- Wooden bowls and discs up to 180 mm across are screwed to this part from behind and turned on a lathe.
- Datum: the spindle's seat face, z toward the work.
- Spindle nose: 50 mm collar at z 0, neck of 28 mm from z 0 to 10, thread M33 × 3.5 from z 10 to 30, where the nose ends.
- A screw centre may stay in the spindle. Its flat shoulder, 28 mm in diameter, lies at z 41.5. The work must rest on this part, not on that shoulder.
- The spindle runs both ways with up to 21 N m. Nothing may unscrew in reverse.
- Faceplate work is done at up to 1000 rev/min, but the belt can be left on 2800.
- The user centres the work by eye.
- Dry workshop; 300 a year.

A wide, true face on a short thread calls for a disc with a hub. Turned from solid, more than half the metal would become chips, so it is sand-cast in iron with 1.5° of draft and 3 mm of stock on the machined faces. Thread and faces are then cut in the lathe. Turning the rim alone would leave its rear edge sharp, where hands grip the plate; so that edge has a chamfer of 1 mm, like the front edge.

The plate is 204 mm across, 12 mm thick at the rim and 16 at the hub. Its face lies 42 mm from the seat, 0.5 mm in front of the screw centre's shoulder, so the work rests on the iron.

Two M6 threads cross the hub 6.8 mm from the seat. Set screws in them press on the spindle's neck, clear of its thread, and hold the plate in reverse.

There are 22 holes of 5 mm on four circles for wood screws. The outer six, on a circle of 182 mm, lie past the edge of the largest work and can hold nothing; the model still has them, but they can be left out, as the other 16 serve work up to 180 mm. Eight fine rings, from 52 to 192 mm in diameter, help to centre the work. At 2800 rev/min the rim runs at 30 m/s, which pulls it with about 7200 × 30² = 6.5 MPa. The plate is balanced.

The model, in CadQuery:

```python
"""Faceplate."""

from math import radians, tan
import cadquery as cq

NOSE_D = 33
FACEPLATE_LOCK_Z = 6.8
FACEPLATE_D, FACEPLATE_L, FACEPLATE_BACK, FACEPLATE_RINGS, RING_DEPTH = 204, 42, 30, range(26, 97, 10), 0.75
FACEPLATE_HOLES = [(62, 4, 57), (102, 6, 0), (142, 6, 30), (182, 6, 0)]  # circle, count, first angle
DRAFT, CASTING_STOCK = 1.5, 3


def turned(points):
    """Revolves corners (r, z) about z."""
    return cq.Workplane("XZ").polyline(points).close().revolve(360, (0, 0, 0), (0, 1, 0))


def faceplate_casting():
    """Parted at the back of the rim, with stock on face, rim and hub."""
    r, front, slope = FACEPLATE_D / 2 + CASTING_STOCK, FACEPLATE_L + CASTING_STOCK, tan(radians(DRAFT))
    hub_end = FACEPLATE_BACK - 4
    return (
        turned([(0, -CASTING_STOCK), (37 - FACEPLATE_BACK * slope, -CASTING_STOCK), (37, hub_end), (r - 15, FACEPLATE_BACK), (r, FACEPLATE_BACK),
                (r - (front - FACEPLATE_BACK) * slope, front), (0, front)])
        .edges(cq.selectors.NearestToPointSelector((0, 0, hub_end)))
        .fillet(5)
    )


# The machined envelope: it chamfers the bore at both ends and the rim at the face; its 45 degree cone clears the hub and chamfers the rim's back
r, bore, lead, bore_lead = FACEPLATE_D / 2, NOSE_D / 2, 1, 0.5
envelope = turned([
    (r - lead - FACEPLATE_BACK, 0), (r, FACEPLATE_BACK + lead), (r, FACEPLATE_L - lead), (r - lead, FACEPLATE_L),
    (bore + bore_lead, FACEPLATE_L), (bore, FACEPLATE_L - bore_lead), (bore, bore_lead), (bore + bore_lead, 0),
])
part = faceplate_casting().intersect(envelope)

for ring in FACEPLATE_RINGS:  # for centring the work
    part = part.cut(turned([(ring - RING_DEPTH, FACEPLATE_L), (ring, FACEPLATE_L - RING_DEPTH), (ring + RING_DEPTH, FACEPLATE_L)]))

for circle, count, start in FACEPLATE_HOLES:
    part = part.cut(cq.Workplane("XY").polarArray(circle / 2, start, 360, count).circle(5 / 2).extrude(FACEPLATE_L))

part = part.cut(
    cq.Workplane("XZ", origin=(0, 0, FACEPLATE_LOCK_Z)).circle(6 / 2).extrude(FACEPLATE_D / 2, both=True)
)  # M6

result = part
```
